The outer end of a bicycle pedal is open so that the nut on its spindle can be reached, and this part closes the opening against water and grit. The plastic pedal has a round boss 20.8 mm across with a 16.5 mm bore, straight for 4.6 mm from the end face, and the spindle, 6 mm thick, ends 4.5 mm inside that face. It must push in by hand, stay in when shoes and kerbs scrape it, and come out again for service; 60,000 are needed a year.

The bore has no thread and no groove, so the cap must hold by its own squeeze. A soft TPE plug, injection moulded in one shot, does that and seals as well.

The skirt is 16.9 mm across in a 16.5 mm bore. A bead near its inner end stands out to 17.2 mm and bites hardest, 0.35 mm a side. Below the bead the skirt narrows to 15.9 mm, so it finds the bore and starts easily.

It reaches 3.6 mm deep, within the straight part of the bore and 0.9 mm short of the spindle. The inside is hollow, 13.7 mm wide, which lets the skirt give as it goes in.

The 1.6 mm disc on top is 19.6 mm across, a little less than the boss. Its rounded edge gives a shoe little to catch, and a blade can still get under it.

CAD program (CadQuery, mm):

```python
"""Pedal cap."""

import cadquery as cq

CAP_D = 16.5
CAP_L = 3.6

r = CAP_D / 2 + 0.2

result = (
    cq.Workplane("XZ")
    .polyline([
        (0, 0),
        (r - 1.6, 0),
        (r - 1.5, -CAP_L),
        (r - 0.5, -CAP_L),
        (r + 0.15, 1.4 - CAP_L),
        (r, 2 - CAP_L),
        (r, 0),
        (9.8, 0),
        (9.75, 1.6),
        (0, 1.6),
    ])
    .close()
    .revolve(360, (0, 0, 0), (0, 1, 0))
    .faces(">Z")
    .edges()
    .fillet(0.8)
)
```
